This is the outer half of the right shin of a 1.4 kg toy robot; from the ankle axis, x runs outward from the seam with the inner half, y forward and z up, and the knee axis lies at (y 8, z 74). On the knee axis the inner half's 8 mm pivot tube ends at x = 16.2 in a socket 5.5 mm wide and 1.2 mm deep, whose 1.8 mm floor carries the screw's head, and a second such tube ends at x = 13.2 at (−10, 25); the thigh turns between, out to x = 14, or 20 above z = 82, with a 4.1 mm slot in its wall at x = 12 to 14, 22 mm from the knee, running from 22° to 2° below forward, whose lower end must take 10 N. The foot's cheek lies at x = 24 in a well of 21.6 mm radius, with a 4.1 mm slot 12 mm behind the ankle; 3 mm pins end at x = 33 on the ankle and at x = 16 at (12, 48), the latter pulled down with 14 N, and a trim ring of 31.7 by 25.8 mm goes on the ankle's outer face; 100,000 a year.

Two joints, their stops and a spring all hang on this shell, so everything is moulded into one ABS piece, 2.4 mm thick and pulled outward along x.

At the knee a 5.2 mm boss ends at x = 15, inside the pivot tube, and takes a 2.6 mm screw. The screw thus clamps the pivot itself. A second boss, at x = 12, closes the shin lower down.

A 3.9 mm peg runs in the thigh's slot and is the knee's stop. Another behind the ankle runs in the foot's slot and limits the foot. Both stand along the pull.

Steel pins carry the foot and the spring, in bosses 5.6 mm across where they begin, with bores of 3.02 mm. The spring's boss has a chamfer that guides its pin in.

The ankle hub tapers outward and stays inside the foot's well. A groove 0.9 mm deep in its face takes the trim ring. The hem steps in by 0.7 mm. Two dimples sink 0.7 mm into the outer face and leave 1.7 mm of wall. Their floors follow the skin, which lies at about x = 30.0 and 28.2 at their centres and falls away upward. Level floors at x = 30.4 and 28.6 would lie about 0.4 mm outside it there, and only nick it. Even 1 mm further in, the larger dimple would run out at its upper edge, where the skin has fallen by about 0.6 mm.

CAD program (build123d, mm):

```python
"""Right shin outer. Here y runs from the robot's middle and z from the floor, so the ankle axis lies at (7, 50)."""

import math
from collections import namedtuple
from functools import cache
from build123d import *

X, Y, Z = Vector(1, 0, 0), Vector(0, 1, 0), Vector(0, 0, 1)
CUT = Mode.SUBTRACT
WALL = 2.0  # the thigh's shell
DRAFT, CORE_DRAFT = 1.5, 0.55  # degrees, on the skin and in cored holes
PLAY = 0.15  # beside what is trapped in a moulding, and across what runs in one
LEAD_IN = 0.3  # the chamfer that guides a pin into its seat
FAR = 130  # longer than any piece is deep
LEG_X, FOOT_X = 50, 53  # the seams of leg and foot
KNEE = (15, 124)
ANKLE = (7, 50)


def tan(degrees):
    return math.tan(math.radians(degrees))


def polar(r, degrees, centre=(0, 0)):
    return centre[0] + r * math.cos(math.radians(degrees)), centre[1] + r * math.sin(math.radians(degrees))


def sideways(side, x=0):
    """Axes of a piece that is pulled along x: outlines are (y, z)."""
    return Y, Z, side * X, x * X


def point(axes, at, h):
    return axes[3] + axes[0] * at[0] + axes[1] * at[1] + axes[2] * h


def rect(u0, u1, v0, v1, r=0.0):
    return [(u0, v0, r), (u1, v0, r), (u1, v1, r), (u0, v1, r)]


def outline(axes, corners, h, inset=0.0):
    """A closed outline at height h through corners (u, v, radius), moved inward by inset."""
    flat = [Vector(u, v) for u, v, _ in corners]
    hand = math.copysign(1, sum(a.cross(b).Z for a, b in zip(flat, flat[1:] + flat[:1])))
    arcs = []
    for k, (corner, (_, _, r)) in enumerate(zip(flat, corners)):
        before, after = (corner - flat[k - 1]).normalized(), (flat[(k + 1) % len(flat)] - corner).normalized()
        turn = hand * math.atan2(before.cross(after).Z, before.dot(after))
        inward = Z.cross(before + after).normalized() * hand
        corner += inward * (inset / math.cos(turn / 2))
        r = r and max(r - math.copysign(1, turn) * inset, 0.25)
        leg = r * abs(math.tan(turn / 2))
        bulge = inward * math.copysign(r / math.cos(turn / 2) - r, turn)
        arcs.append([point(axes, tuple(p), h) for p in (corner - before * leg, corner + bulge, corner + after * leg)])
    edges = []
    for arc, following, (_, _, r) in zip(arcs, arcs[1:] + arcs[:1], corners):
        edges += [Edge.make_three_point_arc(*arc)] if r else []
        edges.append(Edge.make_line(arc[2], following[0]))
    return Wire(edges)


def pad(axes, corners, h0, h1, draft=0.0, inset=0.0):
    """The outline drawn from h0 to h1. It narrows on the way by draft; a negative draft widens it."""
    start = outline(axes, corners, h0, inset)
    if not draft:
        return Solid.extrude(Face(start), axes[2] * (h1 - h0))
    return Solid.make_loft([start, outline(axes, corners, h1, inset + abs(h1 - h0) * tan(draft))], ruled=True)


def post(axes, at, d, h0, h1, draft=0.0):
    """A round post or hole, d across at h0. It narrows toward h1 by draft; a negative draft widens it."""
    plane = Plane(point(axes, at, h0), x_dir=axes[0], z_dir=axes[2] * (h1 - h0))
    if not draft:
        return Solid.make_cylinder(d / 2, abs(h1 - h0), plane)
    return Solid.make_cone(d / 2, d / 2 - abs(h1 - h0) * tan(draft), abs(h1 - h0), plane)


def bore(axes, at, d, mouth, end):
    """A cored hole, d across at its end, that widens toward its mouth."""
    return post(axes, at, d, end, mouth, -CORE_DRAFT)


def lead_in(axes, at, d, mouth, deep=LEAD_IN):
    """The chamfer at the mouth of a hole that runs on along the pull."""
    return post(axes, at, d + 2 * deep + 0.2, mouth - 0.1, mouth + deep + 0.1, 45)


def turned(axes, at, profile, inset=0.0, seam=0):
    """A revolve of corners (r, h, radius) about the pull through at. Its skin is moved inward by inset."""
    spoke = axes[0] * math.cos(math.radians(seam)) + axes[1] * math.sin(math.radians(seam))
    section, centre = (spoke, axes[2], spoke.cross(axes[2]), point(axes, at, 0)), point(axes, at, 0)
    corners = [(r or -inset, h, round_) for r, h, round_ in profile]
    return Solid.revolve(Face(outline(section, corners, 0, inset)), 360, Axis(centre, axes[2]))


def even(rows, pitch):
    """Rows at even steps, on curves that pass through the given ones and never overshoot them."""
    steps = [math.hypot(b[0] - a[0], max(abs(v - u) for u, v in zip(a[1:], b[1:]))) for a, b in zip(rows, rows[1:])]
    rates = [[(v - u) / h for u, v in zip(a, b)] for a, b, h in zip(rows, rows[1:], steps)]
    slopes = [rates[0], *([2 * p * q / (p + q) if p * q > 0 else 0 for p, q in zip(a, b)] for a, b in zip(rates, rates[1:])), rates[-1]]
    out, count = [], max(round(sum(steps) / pitch), 5)
    for i in range(count + 1):
        s, k = i * sum(steps) / count, 0
        while k < len(steps) - 1 and s > steps[k]:
            s, k = s - steps[k], k + 1
        t, h = s / steps[k], steps[k]
        out.append([(1 + 2 * t) * (1 - t) ** 2 * a + t * (1 - t) ** 2 * h * p + t * t * (3 - 2 * t) * b + t * t * (t - 1) * h * q
                    for a, b, p, q in zip(rows[k], rows[k + 1], slopes[k], slopes[k + 1])])
    return out


def flank(axes, rows, inset, start, end, crown=0.0, crease=3.0, belly=0.5, rake=(0, 0), pitch=7, blunt=15):
    """One side of a sculpted link, lofted through rows (v, u0, u1, h0, h1, c0, c1) and moved inward by inset.

    At v the seam runs from u0 to u1; the side rises to h0 and h1 at two creases, which lie c0 and c1 in from the seam's ends.
    crown bulges the face between the creases, crease is their breadth and belly the share of the height at which the rims bend over.
    start and end (along, across, high) round the two ends off, up to an edge of blunt degrees, and rake tilts them.
    The body reaches a little below its seam, where the piece is cut off.
    """
    below = -2 - 0.2 * inset
    cages = [[Vector(u0, below), Vector(u0 + belly * h0 * tan(2 * DRAFT), belly * h0), Vector(u0 + c0, h0),
              Vector((u0 + c0 + u1 - c1) / 2, (h0 + h1) / 2 + 2 * crown),
              Vector(u1 - c1, h1), Vector(u1 - belly * h1 * tan(2 * DRAFT), belly * h1), Vector(u1, below)]
             for _, u0, u1, h0, h1, c0, c1 in rows]
    levels = []
    for k, cage in enumerate(cages):
        a, b = max(k - 1, 0), min(k + 1, len(rows) - 1)
        normals = [X, *((q - p).normalized().cross(Z) for p, q in zip(cage, cage[1:])), -X]
        moved = []
        for i, p in enumerate(cage):
            inward = (normals[i] + normals[i + 1]).normalized() if 0 < i < 6 else normals[i + i // 6]
            slope = (cages[b][i] - cages[a][i]).dot(inward) / (rows[b][0] - rows[a][0])
            moved.append(p + inward * (inset * math.hypot(1, slope) / inward.dot(normals[i])))
        levels.append((rows[k][0], moved))
    for way, radii in ((1, start), (-1, end)):
        (v, cage), *rest = levels[::way]
        along, across, high = (max(r - inset, 0.6) for r in radii)
        middle, half, top = (cage[0].X + cage[6].X) / 2, (cage[6].X - cage[0].X) / 2, cage[3].Y
        cap = [(v + way * (inset + along * (math.cos(math.radians(blunt)) - math.cos(a))),
                [Vector(middle + (p.X - middle) * (1 - across * (1 - math.sin(a)) / half),
                        min(p.Y, p.Y * (1 - high * (1 - math.sin(a)) / top))) for p in cage])
               for a in (math.radians(blunt + (90 - blunt) * k / 5) for k in range(6))]
        levels = (cap + rest)[::way]
    stations = even([[v, *(n for p in cage for n in (p.X, p.Y))] for v, cage in levels], pitch)
    sections = []
    for v, *numbers in stations:
        share = (v - rows[0][0]) / (rows[-1][0] - rows[0][0])
        lean, tilt = tan(1) * (1 - 2 * share), rake[0] + (rake[1] - rake[0]) * share  # lean is the draft of both ends
        a, b, c, d, e, f, g = (point(axes, (u, v + lean * h + tilt * u), h) for u, h in zip(numbers[::2], numbers[1::2]))
        reach = max(crease - 0.5 * inset, 0.6)
        c0, c1, e0, e1 = (p + (q - p).normalized() * min(reach, 0.6 * (q - p).length) for p, q in ((c, b), (c, d), (e, d), (e, f)))
        curves = [(a, b, c0), (c0, c, c1), (c1, d, e0), (e0, e, e1), (e1, f, g)]
        sections.append(Wire([*(Edge.make_bezier(*curve) for curve in curves), Edge.make_line(g, a)]))
    return Solid.make_loft(sections)


def beyond(axes, h=0.0):
    """All that lies below height h."""
    return pad(axes, rect(-500, 500, -500, 500), h, h - FAR)


def nest(axes, corners, depth, draft=1.0):
    """An opening or seat that has this outline at depth, and widens toward the seam."""
    return pad(axes, corners, depth, -25, -draft)


Screw = namedtuple("Screw", "name d length pilot well floor")
BIG = Screw("Shell screw", 2.6, 8, 2.05, 5.4, 1.8)  # thread-forming pan heads
BOSS_WALL, SPIGOT = 1.3, 1.2
Seam = namedtuple("Seam", "screw places")


def wells(axes, seam, more=0.0):
    """The wells in which the heads lie."""
    return [post(axes, (u, v), seam.screw.well + 2 * more, seam.screw.floor - meet - more, 70, -0.6) for u, v, meet in seam.places]


def thread_boss(axes, at, screw, top):
    """A boss from height top into the shell, with its pilot hole."""
    return post(axes, at, 2 * screw.d, top, top + 55, -0.6) - post(axes, at, screw.pilot, top - 0.1, top + 10.5 * screw.pilot, CORE_DRAFT)


def half_shell(axes, skin, room, seam=None, heads=False, kept=()):
    """Adds a half shell to the part in hand: the skin less its room, with the ribs that are kept and the bosses of its seam.
    On the side of the heads each boss has a well, and a socket that takes the other half's boss."""
    screw, places = seam or (None, ())
    if heads:
        tube = screw.well + 2 * BOSS_WALL
        bosses = [post(axes, (u, v), tube, -meet - SPIGOT, 70, -0.6) for u, v, meet in places]
    else:
        bosses = [thread_boss(axes, (u, v), screw, meet) for u, v, meet in places]
    add(skin - beyond(axes))
    add(room.cut(*bosses, *kept) if bosses or kept else room, mode=CUT)
    if heads:
        add([boss & beyond(axes) for boss in bosses])
        add(wells(axes, seam), mode=CUT)
        add([post(axes, (u, v), 2 * (screw.d + PLAY), -meet, -meet - 2) for u, v, meet in places], mode=CUT)
        add([post(axes, (u, v), screw.d + 2 * PLAY, -meet - 1, 3 - meet) for u, v, meet in places], mode=CUT)


SPLAY = tan(3)  # the legs lean outward; their seams stay upright
SHIN_ROWS = [(49.5, -24.6, 46.8, 29, 26.4, 13, 11), (70, -26, 43.5, 29, 24.5, 13, 9), (85, -23, 42.5, 26.5, 23, 13, 8),
             (104, -12, 44, 23, 22, 11, 7), (120, -4, 46.5, 22, 22, 7, 6)]
SHIN_WALL = 2.4
TONGUE = 14  # half the width of the thigh in the knee
KNEE_HUB_R, KNEE_HUB = 13, 28
ANKLE_HUB_R, ANKLE_HUB = 17, 39.5
RING_R, RING_DEEP = (12.5, 16), 0.9
PEG_D = 4
LEG_PIN_D, ANKLE_PIN_LONG, SHORT_PIN_LONG = 3, 60, 32  # ISO 2338
SPRING_ANCHOR = (19, 98)
KNEE_STOP, ANKLE_STOP = (22, -22), (12, 180)  # pegs in the shin: radius and bearing
SHIN_SEAM = Seam(BIG, [(*KNEE, 15), (-3, 75, 12)])  # the boss at the knee is its pivot


def splayed(rows, side):
    return [(z, u0, u1, *(h + side * SPLAY * (KNEE[1] - 8 - z) for h in (h0, h1)), c0, c1) for z, u0, u1, h0, h1, c0, c1 in rows]


def hub(r, h, slope, deep):
    """The profile of a barrel whose end is bevelled to r."""
    return [(0, -6, 0), (r + slope + 0.6, -6, 0), (r + slope, h - deep, 2.5), (r, h, 2.5), (0, h, 0)]


def ring_groove(axes, at, radii, face, deep):
    return turned(axes, at, [(radii[0], face - deep, 0), (radii[1], face - deep, 0), (radii[1], face + 3, 0), (radii[0], face + 3, 0)])


def foot_side(side, h):
    """A height above the foot's seam, as one above the leg's."""
    return h + side * (FOOT_X - LEG_X)


LACE = (51, 57)  # the roll over the instep
LACE_R, LACE_HALF = 7, 11.5
TOWER = 21
HEM_Z, HEM_STEP = 54, 0.7  # below it the shin steps in


def shin_form(side, t):
    return flank(sideways(side), splayed(SHIN_ROWS, side), t, (2.5, 1.5, 1.5), (1.2, 1, 1), crown=0.3, crease=2.5, belly=0.45,
                 rake=(0.04, 0), pitch=5)


@cache
def shin_skin(side, t):
    axes = sideways(side)
    bracket = [(8 + 2 * t, 122, 0), (-7.5, 122, 1), (-8, 113, 5), (-4, 102, 0), (8 + 2 * t, 102, 0)]
    back, front, low, high = 40 - 1.6 * t, LACE[0] + LACE_R, LACE[1] - LACE_R, LACE[1] + LACE_R
    lace = [(back, LACE[1] + 1, 0), (back + 2, low, 2.5), (front, low, 6), (front, high, 6), (back, high, 0)]
    with BuildPart() as skin:
        add(shin_form(side, t))
        if not t:
            add(pad(axes, [(-40, 40, 0), (60, 40, 0), (60, HEM_Z + 3, 0), (-40, HEM_Z - 1, 0)], -5, 40, -1) - shin_form(side, HEM_STEP), mode=CUT)
        add(pad(axes, bracket, -4, 20.3 - t, 1, t))
        add(pad(axes, lace, -4, foot_side(side, LACE_HALF) - t, 1, t))
        add(turned(axes, KNEE, hub(KNEE_HUB_R - 2, KNEE_HUB, 2, 3), t, seam=-90))
        add(turned(axes, ANKLE, hub(ANKLE_HUB_R + 0.5, foot_side(side, ANKLE_HUB), 2.8, 8), t, seam=90))
    return skin.part


def shin_openings(side):
    axes = sideways(side)
    thigh = [(-2, 131.4, 0), (16.4, 131.4, 0), (45, 121, 0), (45, 150, 0), (-2, 150, 0)]
    return [nest(axes, rect(-4.6, 42.2, 116.5, 150), TONGUE + 0.6), nest(axes, thigh, 22.4),
            nest(axes, rect(ANKLE[0] - 22, ANKLE[0] + 22.5, 20, 54), foot_side(side, TOWER + 1.4))]


def shin_half(side):
    axes, cheek = sideways(side), foot_side(side, TOWER + 0.3)
    knee_peg, ankle_peg = polar(*KNEE_STOP, KNEE), polar(*ANKLE_STOP, ANKLE)
    anchor = post(axes, SPRING_ANCHOR, LEG_PIN_D + 2.6, 5.6, 30, -0.6).cut(  # for the spring's pin
        bore(axes, SPRING_ANCHOR, LEG_PIN_D + 0.02, 0, SHORT_PIN_LONG / 2 + 0.3), bore(axes, SPRING_ANCHOR, LEG_PIN_D - 0.8, 0, 20),
        lead_in(axes, SPRING_ANCHOR, LEG_PIN_D + 0.2, 5.6))
    with BuildPart() as half:
        half_shell(axes, shin_skin(side, 0), shin_skin(side, SHIN_WALL), SHIN_SEAM._replace(places=SHIN_SEAM.places[1:]), side < 0, [anchor])
        add(shin_openings(side), mode=CUT)
        if side < 0:  # the knee's pivot is a screw's boss
            add(post(axes, KNEE, BIG.well + 2 * BOSS_WALL, -SHIN_SEAM.places[0][2] - SPIGOT, KNEE_HUB - 1, -0.6))
            add(wells(axes, SHIN_SEAM)[0], mode=CUT)
            add(post(axes, KNEE, 2 * (BIG.d + PLAY), -SHIN_SEAM.places[0][2], -20), mode=CUT)
            add(post(axes, KNEE, BIG.d + 2 * PLAY, -20, 0), mode=CUT)
        else:
            add(thread_boss(axes, KNEE, BIG, SHIN_SEAM.places[0][2]) & beyond(axes, KNEE_HUB - 1))
        add(post(axes, knee_peg, PEG_D - 0.1, TONGUE - WALL + 0.2, 21, -0.6))
        add(post(axes, ankle_peg, PEG_D - 0.1, cheek - 2.2, foot_side(side, ANKLE_HUB - 1.5), -0.6))
        add(post(axes, ANKLE, LEG_PIN_D + 2.6, cheek, foot_side(side, ANKLE_HUB - 1), -0.6))
        add(bore(axes, ANKLE, LEG_PIN_D + 0.02, 0, foot_side(side, ANKLE_PIN_LONG / 2 + 0.15)), mode=CUT)
        add(bore(axes, ANKLE, LEG_PIN_D - 0.8, 0, foot_side(side, ANKLE_HUB - SHIN_WALL)), mode=CUT)
        add(ring_groove(axes, ANKLE, RING_R, foot_side(side, ANKLE_HUB), RING_DEEP), mode=CUT)
        add(ring_groove(axes, KNEE, (6.8, 8.6), KNEE_HUB, 0.7), mode=CUT)
        face, r = foot_side(side, ANKLE_HUB), RING_R[0] - 0.5
        add(turned(axes, ANKLE, [(0, face - 0.3, 0), (r, face - 0.3, 0), (r, face + 0.05, 0), (r / 2, face + 0.7, 30), (0, face + 0.7, 0)]))  # a low dome
        if side > 0:
            # two dimples, whose floors follow the skin
            add(Compound([post(axes, at, d, 25, 40) for at, d in (((-4, 75), 5.5), ((-2.5, 82.5), 4))]) - shin_form(side, 0.7), mode=CUT)
    return half.part


@cache
def make_right_shin_outer():
    return shin_half(1)


result = make_right_shin_outer()
```
